Your part joins a tilting gear unit to the end of a welding boom. The boom is a level steel tube, 160 mm high, with outer corners of 12 mm radius. You may weld to its flat vertical side.

The gear unit stands beside that side, with its axis level, parallel to the boom, at the boom's mid-height and 62 mm out from its face. The unit's back is a flat 120 mm wide, centred on the axis, with four M8 threads at 48 mm to each side and 50 mm above and below the axis.

Unit and weld head weigh 35 kg together, with their centre 200 mm in front of the unit's back. The drive can peak at 120 N m about its axis. 20 a year.

A flat plate, square to the boom and welded on by one edge, meets the unit's back directly. I make it 122 mm wide, from the boom's face to the far side of the unit, and 130 mm high. The boom's side is flat over 136 mm between its corners, so the whole weld lies on flat metal.

The unit's side stands only 62 − 60 = 2 mm off the boom. An ordinary fillet in front of the plate would keep the unit from seating, and a fillet behind alone could be bent open at its root by a sideways knock at the torch. A square edge would leave no room for the front weld, so the edge has a bevel of 5 mm × 45° along its front, to be filled no higher than the plate's face. A 5 mm fillet goes behind, where it clears the screws' heads by 2.5 mm.

The head hangs in front, which twists the plate by 35 × 9.81 × 0.2 = 69 N m. At 12 mm thick the shear is 3 × 69,000 / (130 × 12²) = 11 MPa. The drive's 120 N m acts in the plane of the plate, where it is far stiffer, and adds under 4 MPa. The thickness is there for stiffness at the torch more than for strength.

Four 9 mm holes pass M8 screws from behind into the unit. The plate is S235, laser cut, bevelled along the one edge and drilled in a jig, with no bends.

The part in CadQuery (millimetres):

```python
"""Tilt bracket, lying on its rear face: the origin is on the gear unit's axis, x points to the boom, y up and z to the unit."""

import cadquery as cq

CLEAR = {3: 3.4, 4: 4.5, 5: 5.5, 6: 6.6, 8: 9, 10: 11, 12: 13.5, 16: 17.5, 20: 22}  # ISO 273, medium

BLOCKS = {"25 low": (33, 7, 48, 83, 35, 9), 25: (40, 5.5, 48, 84, 35, 12), 30: (45, 6, 60, 98, 40, 12)}
GRINDING = 0.5  # off each face of a plate
COLUMN_AT = (2630, 1145)
COLUMN = 200
LIFT_PAD = (32, 40)
SADDLE_T = 20 - 2 * GRINDING
COLUMN_FACE = COLUMN_AT[0] - COLUMN / 2
SADDLE_BACK = COLUMN_FACE - LIFT_PAD[0] - BLOCKS[25][0]
SADDLE_FRONT = SADDLE_BACK - SADDLE_T
BOOM = (100, 160, 6)
REACH_PAD = (12, 40)
TILT_AT = (2225, 580)
TILT_CASE = (120, 146, 80)
TILT_HOLES = (96, 100)
TILT_BRACKET_T = 12
WELD_BEVEL = 5  # its weld stays below the plate's face, where the unit seats
BOOM_FACE = SADDLE_FRONT - BLOCKS[25][0]
BOOM_X = BOOM_FACE - REACH_PAD[0] - BOOM[0] / 2

bracket = (
    cq.Workplane("XY")
    .box(BOOM_X - BOOM[0] / 2 - TILT_AT[0] + TILT_CASE[0] / 2, 130, TILT_BRACKET_T, centered=(False, True, False))
    .translate((-TILT_CASE[0] / 2, 0, 0))
    .faces(">Z")
    .workplane(origin=(0, 0, 0))
    .rarray(*TILT_HOLES, 2, 2)
    .hole(CLEAR[8])
    .edges(">X and >Z")  # the front edge at the boom
    .chamfer(WELD_BEVEL)
)

result = bracket
```
